This flat deck closes the top of a delivery drone's frame, over six blocks that hold the arms. From the aircraft's centre (x right, y forward, mm) it takes the blocks' M3 screws at (±150, ±16), (±61.1, 137.9), (±88.9, 121.9), (±151.5, −129.9) and (±189.5, −117.5), and their 3 mm pins at (150, 8), (−150, −8), (68.1, 133.9), (−81.9, 125.9) and (±181.9, −120); 2.9 mm tapping screws hold battery bays at x ±56.8 and ±149.2, y −200, −54 and 64 and a tail panel at (±43, −209), and M3 screws hold cover posts at (±92, −124) and (±92, 75), and antennas at (±12, −150) and (±12, 116). Each arm loads it with up to 264 N in its plane, plugs below it at x ±42, y −42 to −93 and the screws of the board that carries them, at (±45, −107) and (±45, 39), must be reached from above, and 100 are needed a year.

The load lies in the plane, so a thin sheet is enough. I choose 7075-T6, 1.21 mm thick, laser-cut and anodised. If one 3 mm pin takes a whole arm's 264 N, the pressure in its hole is 264 / (3 x 1.21) = 73 MPa, which is low for this alloy.

The pin holes are drilled to 3.1 mm and the screw holes are cut to 3.4 mm. The pins therefore touch first: together with a second pin in each block's foot, which sits in the frame's lower plate and keeps the block from turning, they place it and take the shear, while the screws only clamp.

The outline runs out in two ears to reach the tail arms' blocks, with 10 mm radii where the ears leave the straight sides. The outline's other corners have 5 mm. A window of 104 x 90 mm in the middle opens the way to the plugs, and a second of 104 x 40 mm lies ahead of it, over the board's two front screws. Smaller windows over the bays and near the nose and tail take out metal between the screw rows.

The part in CadQuery (millimetres):

```python
"""Upper plate."""

import math
import cadquery as cq


def sin(a):
    return math.sin(math.radians(a))


def cos(a):
    return math.cos(math.radians(a))


MOTOR_R = 625
ARM_L = 368
DIHEDRAL = 3
TAIL_SWEEP = 12  # the tail arms swing out to clear the battery bays
HEADINGS = [0, 60, 120, 180, 240 + TAIL_SWEEP, 300 - TAIL_SWEEP]
REACH = ARM_L * cos(DIHEDRAL)
PLATE_T = 1.21
BAY_X = 103
PLATE_X = 154.5
UPPER_EDGE = [(PLATE_X, -215), (PLATE_X, -150), (195.5, -122), (192, -110.5), (PLATE_X, -116), (PLATE_X, 72), (146, 98), (102, 124), (56, 148)]
BAY_WINDOWS = [(68, 140, -204, -150), (68, 140, -68, -22), (68, 140, 22, 70)]  # x0, x1, y0, y1
EAR_R, EAR_Y = 10, (-150, -110)  # the ears for the tail blocks run out in larger radii
UPPER_WINDOWS = [(-52, 52, -112, -22), (-52, 52, 10, 50), (-36, 36, -204, -178), (24, 118, 82, 102), (-118, -24, 82, 102)]  # the first two open the board's screws and plugs
WINDOW_R = 6
M3_CLEAR = 3.4
LONG_SOCKET = 108
SHORT_SOCKET = 74
SEAT_LIP = 3
WEB_T = 7
ROOT_TAPS = (-16, 16)  # across the web, in its top
TAIL_TAPS = (-26, 14)
ROOT_PIN = 8
TAIL_PIN = 6
PIN_HOLE = 3.1
TAIL_Y = -236
SPACERS = [(x, y) for x in (-92, 92) for y in (-124, 75)]
TAIL_LUGS = [(x, -209) for x in (-43, 43)]
COLUMNS = [(x, y) for x in (-46.2, 46.2) for y in (36, 182, 300)]
GNSS_Y, GNSS_TAPS = (-150, 116), 24
BOTH = (1, -1)
ROOTS = [
    cq.Location((MOTOR_R * cos(60 * k) - REACH * cos(h), MOTOR_R * sin(60 * k) - REACH * sin(h), 0), (0, 0, 1), h)
    for k, h in enumerate(HEADINGS)
]
BLOCKS = [root * cq.Location((-SEAT_LIP - (LONG_SOCKET if k < 4 else SHORT_SOCKET), 0, 0)) for k, root in enumerate(ROOTS)]


def at(place, x=0, y=0):
    return (place * cq.Location((x, y, 0))).toTuple()[0][:2]


TOP_SCREWS = [at(BLOCKS[k], WEB_T / 2, -y if k == 4 else y) for k in range(6) for y in (ROOT_TAPS if k < 4 else TAIL_TAPS)]
TOP_PINS = [at(BLOCKS[k], WEB_T / 2, (-1 if k == 4 else 1) * (ROOT_PIN if k < 4 else TAIL_PIN)) for k in range(6)]
BAY_SCREWS = [(s * BAY_X + x, TAIL_Y + y) for s in BOTH for x, y in COLUMNS]
GNSS_SCREWS = [(s * GNSS_TAPS / 2, y) for y in GNSS_Y for s in BOTH]


def both_sides(spans):
    return [(s * x0, s * x1, y0, y1) for x0, x1, y0, y1 in spans for s in BOTH]


def is_ear(edge):
    c = edge.Center()
    return abs(abs(c.x) - PLATE_X) < 0.01 and EAR_Y[0] - 1 < c.y < EAR_Y[1]


plate = (
    cq.Workplane("XY")
    .polyline(UPPER_EDGE + [(-x, y) for x, y in UPPER_EDGE[::-1]])
    .close()
    .extrude(PLATE_T)
    .edges("|Z")
    .filter(is_ear)
    .fillet(EAR_R)
)

for x0, x1, y0, y1 in both_sides(BAY_WINDOWS) + UPPER_WINDOWS:
    window = (
        cq.Workplane("XY")
        .box(abs(x1 - x0), abs(y1 - y0), PLATE_T, centered=(True, True, False))
        .edges("|Z")
        .fillet(WINDOW_R)
        .translate(((x0 + x1) / 2, (y0 + y1) / 2, 0))
    )
    plate = plate.cut(window)

screws = (
    cq.Workplane("XY")
    .pushPoints(BAY_SCREWS + TAIL_LUGS + TOP_SCREWS + GNSS_SCREWS + SPACERS)
    .circle(M3_CLEAR / 2)
    .extrude(PLATE_T)
)
pins = cq.Workplane("XY").pushPoints(TOP_PINS).circle(PIN_HOLE / 2).extrude(PLATE_T)

result = plate.cut(screws).cut(pins)
```
